- Keeps a belt idler away from the walls of its pocket.
- The idler is 16 mm wide, with a 626 bearing flush at each end: 6 mm bore, inner ring about 10.2 mm outside.
- It turns on a fixed 6 mm ground pin, across a pocket 20 mm wide. One spacer goes on each side.
- The idler may float sideways by up to half a millimetre, but must never be pinched.
- The bearing's outer ring turns and starts at about 10.7 mm across. It must not be touched.
- Side force is only what a slightly skewed belt gives.
- Number needed: 160 a year.

Two spacers share what the idler leaves of the pocket. I allow 0.4 mm of float, so each is (20 − 16 − 0.4) / 2 = 1.8 mm thick. Without float, a pocket milled slightly narrow would load the bearings sideways.

The outside is 10 mm. That covers nearly all of the inner ring's face and stays 0.3 mm inside the turning outer ring all round. The bore is 6.1 mm, which slips over the pin by hand.

It is drilled and parted off 10 mm bright bar in stainless 303, which cuts cleanly and needs no coating that could flake into a bearing. Tumbling takes off the burrs, since a burr would use up the float.

The part in build123d (millimetres):

```python
"""Idler spacer."""

from build123d import *

POCKET_DEPTH = 20
IDLER_W = 16
IDLER_FLOAT = 0.4
SPACER_D, SPACER_T = 10, (POCKET_DEPTH - IDLER_W - IDLER_FLOAT) / 2
CUT, ON_FLOOR = Mode.SUBTRACT, (Align.CENTER, Align.CENTER, Align.MIN)
SPACER_BORE = 6.1
bore = SPACER_BORE
outside = SPACER_D
length = SPACER_T

with BuildPart() as part:
    Cylinder(outside / 2, length, align=ON_FLOOR)
    Cylinder(bore / 2, length, align=ON_FLOOR, mode=CUT)

result = part.part
```
